Body of a small air gripper: it is the cylinder and bolts to the robot. Heights run from the base; x and y from the bore axis.
- Piston: 20 mm bore, foot resting at 3, stroke 15.2. Air 3 to 8 bar, stroke about 0.1 s.
- Cover: 20 mm spigot enters from the top face at 28; its 22 mm disc lies above, held down by the side plates.
- Two side plates, inner faces 12.3 apart, stand above 28. Their M3 screws lie at x ±13.5, height 33; 2 mm dowels at x ±17.6, height 30.2.
- Base: four M5 on 29 × 18, 20 H7 recess 1 deep, 4 H7 pin at x −14.5.
- Back: same M5 pattern centred at 14, two 4 H7 pins 29 apart.
- Sides: two M4 at 18, two 4 H7 pins at 10, 15 apart.
- Front: M3 33.4 apart at 16.5 and 24.5; two 4 mm round magnetic switches.
- M5 air fittings, right or front.
- Plan within 44 × 34.
- 800 a year.

Most faces carry holes, so I mill the housing from 6061-T6. The bore is honed, hard anodised and polished for the seals. Aluminium also lets the switches sense a magnet in the piston.

The body is 39 × 28 × 28 mm. Under the bore 3 mm remain, and 2 mm over the centring recess: 15 MPa at 8 bar as a clamped disc. A 20° lead-in eases the seals in. Above the body, two lugs 12.3 mm thick stand 22.2 mm apart; the cover fits between them and the side plates screw to their flanks.

The switch slots are 4.2 mm round with a mouth of about 3.4 mm, so a 4 mm switch cannot fall out sideways. They leave 0.9 mm to the bore, 9 MPa of hoop stress.

Each M5 port ends short of the bore, and a 0.8 mm drilling leads on and throttles the stroke. In so short a body some of the given hole patterns cross. I keep them, since the accessories need them. But screws in crossing holes meet, so bolt the base or the back, never both. With the side screws and pins fitted, the base screws may go in only 7.5 mm and the lower front M3 only 4 mm.

CAD program (build123d, mm):

```python
"""Housing."""

from math import radians, tan
from build123d import *

EDGE = 0.3  # broken edges and lead-ins
MOUTH, THREAD_MOUTH = 0.2, 0.1  # chamfers of reamed and tapped holes
DRILL_POINT = 140
PITCH = {2: 0.4, 3: 0.5, 4: 0.7, 5: 0.8, 6: 1.0}  # ISO metric coarse
RUN_OUT = 2  # pitches of core hole under a blind thread
REAM_STOCK, REAM_RUN_OUT = 0.2, 0.5  # pilot hole under a blind reamed hole
BODY_W, BODY_D, BODY_H = 39, 28, 28
TONGUE_W, TONGUE_TOP = 12.3, 35.4
BORE, BORE_FLOOR = 20, 3  # H8 cylinder, honed, hard anodised and polished to Ra 0.3
BORE_LEAD, BORE_LEAD_ANGLE = 1.1, 20  # eases the seals in
BORE_MOUTH = BORE + 2 * BORE_LEAD * tan(radians(BORE_LEAD_ANGLE))
COVER_ROOM = 22.2  # between the lugs and in the cheeks
CENTRING_D, CENTRING_DEPTH = 20, 1  # H7 seat of the centring disc
MOUNT_X, MOUNT_Y, MOUNT_M, MOUNT_DEPTH = 29, 18, 5, 8  # catalogue M5 pattern of base and back
BACK_Z = 14  # catalogue middle of the back pattern
LOCATOR_D, LOCATOR_DEPTH = 4, 6  # H7, for ISO 8734 dowels
BACK_LOCATOR_DEPTH = 5  # 6 would leave a foil against the buffer holes
BUFFER_Y, BUFFER_SCREW_Z, BUFFER_PIN_Z, BUFFER_M, BUFFER_DEPTH = 15, 18, 10, 4, 6
CLAMP_X, CLAMP_Z, CLAMP_M, CLAMP_DEPTH = 33.4, (16.5, 24.5), 3, 5
GROOVE_D, GROOVE_X, GROOVE_Y = 4.2, 5, -12.8  # C-slots for 4 mm round magnetic switches
PORT_M, PORT_X, PORT_Z = 5, 8.5, (5, 24)  # M5 air ports: the lower opens, the upper closes
SIDE_PORT_DEPTH, FRONT_PORT_DEPTH = 6, 4.3  # the front ports stop short of the bore
PORT_RUN_OUT = 1.25
DUCT_D, DUCT_Z = 0.8, (3.6, 24.4)  # throttles from the ports into the bore: 0.22 m/s at most, 0.1 s a stroke
DUCT_DEPTH = 9.8
SUNK_M = 3
CHEEK_SCREW_X = 13.5
CHEEK_SCREW_Z = 33
DOWEL_D, DOWEL_X, DOWEL_Z = 2, 17.6, 30.2
SIDES = (1, -1)


def on_face(normal, points):
    """Places of holes that enter a face with this outward normal."""
    return [Location(Plane(point, z_dir=normal)) for point in points]


BASE_THREADS = [(i * MOUNT_X / 2, j * MOUNT_Y / 2, 0) for i in SIDES for j in (i, -i)]
BASE_LOCATORS = [(-MOUNT_X / 2, 0, 0)]
BACK_THREADS = [(i * MOUNT_X / 2, BODY_D / 2, BACK_Z + j * MOUNT_Y / 2) for i in SIDES for j in (i, -i)]
BACK_LOCATORS = [(i * MOUNT_X / 2, BODY_D / 2, BACK_Z) for i in SIDES]
BUFFER_THREADS = {i: [(i * BODY_W / 2, j * BUFFER_Y / 2, BUFFER_SCREW_Z) for j in SIDES] for i in SIDES}
BUFFER_LOCATORS = {i: [(i * BODY_W / 2, j * BUFFER_Y / 2, BUFFER_PIN_Z) for j in SIDES] for i in SIDES}
CLAMP_THREADS = [(i * CLAMP_X / 2, -BODY_D / 2, z) for i in SIDES for z in CLAMP_Z]
GROOVES = [(i * GROOVE_X / 2, GROOVE_Y, 0) for i in SIDES]
FRONT_PORTS, FRONT_DUCTS = ([(PORT_X, -BODY_D / 2, z) for z in levels] for levels in (PORT_Z, DUCT_Z))
SIDE_PORTS, SIDE_DUCTS = ([(BODY_W / 2, 0, z) for z in levels] for levels in (PORT_Z, DUCT_Z))
TONGUE_THREADS = {j: [(i * CHEEK_SCREW_X, j * TONGUE_W / 2, CHEEK_SCREW_Z) for i in SIDES] for j in SIDES}
TONGUE_DOWELS = {j: [(i * DOWEL_X, j * TONGUE_W / 2, DOWEL_Z) for i in SIDES] for j in SIDES}
UP = (Align.CENTER, Align.CENTER, Align.MIN)
DOWN = (Align.CENTER, Align.CENTER, Align.MAX)


def point_length(d):
    return d / 2 / tan(radians(DRILL_POINT / 2))


def drilled(d, depth):
    """A blind hole with the drill's point, at the current locations."""
    Cylinder(d / 2, depth, align=DOWN, mode=Mode.SUBTRACT)
    with Locations((0, 0, -depth)):
        Cone(0, d / 2, point_length(d), align=DOWN, mode=Mode.SUBTRACT)


def lead_in(d, lead):
    Cone(d / 2 - lead, d / 2 + lead, 2 * lead, align=DOWN, mode=Mode.SUBTRACT)


def chamfered(d, depth, lead=MOUTH):
    """A flat-bottomed or through hole with a lead-in at its mouth."""
    Cylinder(d / 2, depth, align=DOWN, mode=Mode.SUBTRACT)
    lead_in(d, lead)


def tapped(m, depth):
    """A blind thread, full over this depth under its mouth."""
    drilled(m - PITCH[m], THREAD_MOUTH + depth + RUN_OUT * PITCH[m])
    chamfered(m, THREAD_MOUTH + depth, THREAD_MOUTH)


def locator(depth=LOCATOR_DEPTH):
    drilled(LOCATOR_D - REAM_STOCK, depth + REAM_RUN_OUT)
    chamfered(LOCATOR_D, depth)


with BuildPart() as housing:
    with BuildSketch() as plan:
        Rectangle(BODY_W, BODY_D)
        chamfer(plan.vertices(), EDGE)
    extrude(amount=BODY_H)
    Box(BODY_W, TONGUE_W, TONGUE_TOP, align=UP)
    # The room for the cover parts the tongue into two lugs
    with Locations((0, 0, BODY_H)):
        Box(COVER_ROOM, BODY_D, TONGUE_TOP - BODY_H, align=UP, mode=Mode.SUBTRACT)
        Cylinder(BORE / 2, BODY_H - BORE_FLOOR, align=DOWN, mode=Mode.SUBTRACT)
        Cone(BORE / 2, BORE_MOUTH / 2, BORE_LEAD, align=DOWN, mode=Mode.SUBTRACT)
    with Locations(GROOVES):
        Cylinder(GROOVE_D / 2, BODY_H, align=UP, mode=Mode.SUBTRACT)
    # Fixing faces: base and back
    with Locations(on_face((0, 0, -1), [(0, 0, 0)])):
        chamfered(CENTRING_D, CENTRING_DEPTH)
    with Locations(on_face((0, 0, -1), BASE_THREADS) + on_face((0, 1, 0), BACK_THREADS)):
        tapped(MOUNT_M, MOUNT_DEPTH)
    with Locations(on_face((0, 0, -1), BASE_LOCATORS)):
        locator()
    with Locations(on_face((0, 1, 0), BACK_LOCATORS)):
        locator(BACK_LOCATOR_DEPTH)
    # Seats of the buffer stops and sensor clamps
    for side in SIDES:
        with Locations(on_face((side, 0, 0), BUFFER_THREADS[side])):
            tapped(BUFFER_M, BUFFER_DEPTH)
        with Locations(on_face((side, 0, 0), BUFFER_LOCATORS[side])):
            locator()
    with Locations(on_face((0, -1, 0), CLAMP_THREADS)):
        tapped(CLAMP_M, CLAMP_DEPTH)
    # Air ports and their ducts
    for mouths, depth in ((on_face((0, -1, 0), FRONT_PORTS), FRONT_PORT_DEPTH), (on_face((1, 0, 0), SIDE_PORTS), SIDE_PORT_DEPTH)):
        with Locations(mouths):
            Cylinder((PORT_M - PITCH[PORT_M]) / 2, depth + PORT_RUN_OUT, align=DOWN, mode=Mode.SUBTRACT)
            chamfered(PORT_M, depth, THREAD_MOUTH)
    with Locations(on_face((0, -1, 0), FRONT_DUCTS) + on_face((1, 0, 0), SIDE_DUCTS)):
        drilled(DUCT_D, DUCT_DEPTH)
    # Screws and dowels of the cheeks
    with Locations(on_face((0, -1, 0), TONGUE_THREADS[-1])):
        chamfered(SUNK_M, TONGUE_W, THREAD_MOUTH)
    with Locations(on_face((0, 1, 0), TONGUE_THREADS[1])):
        lead_in(SUNK_M, THREAD_MOUTH)
    with Locations(on_face((0, -1, 0), TONGUE_DOWELS[-1])):
        chamfered(DOWEL_D, TONGUE_W, EDGE)
    with Locations(on_face((0, 1, 0), TONGUE_DOWELS[1])):
        lead_in(DOWEL_D, EDGE)

result = housing.part
```
